Where a machine's exhaust pipe leaves the cabinet, a ring-shaped gap remains that would let unfiltered air through. The pipe is 100 mm outside and passes through the middle of a 102 mm hole in a coated steel panel 1.5 mm thick, then runs on 50 mm beyond the panel's outer face.

Design the seal for this gap. It stays on the panel, which is taken off for service and pushed straight back over the pipe, so it must slide along the pipe without tools. The air is clean, at 20 to 25 °C and close to room pressure. Forty a year.

The gap is only 1 mm wide all round and there's hardly any pressure, so a flat rubber ring is enough. A moulded lip seal would need a tool for 40 pieces a year. I cut the ring from 3 mm sheet of soft closed-cell EPDM sponge, which ages well in air and lets none through.

The bore is 98 mm. The 100 mm pipe overlaps it by 1 mm all round, which keeps it in contact.

The outside is 112 mm. Around the 102 mm hole that leaves a band 5 mm wide to glue to the panel's outer face. The inner 2 mm stay free of the panel. The glued band can't stretch, so the pipe squeezes these 2 mm to about 1 mm. Solid rubber would grip the pipe with several hundred newtons, too much to push on by hand. Soft sponge at half its width presses with about 0.1 MPa: 0.1 × π × 100 × 3 = 94 N all round. Even with a friction coefficient of 1 the panel goes on with a push of under 100 N.

The part in OpenSCAD (millimetres):

```openscad
// Duct collar.

$fn = 192;

DUCT_D = 100;
DUCT_COLLAR = 112;

outer = DUCT_COLLAR;
inner = DUCT_D - 2;
height = 3;

linear_extrude(height)
    difference() {
        circle(d = outer);
        circle(d = inner);
    }
```
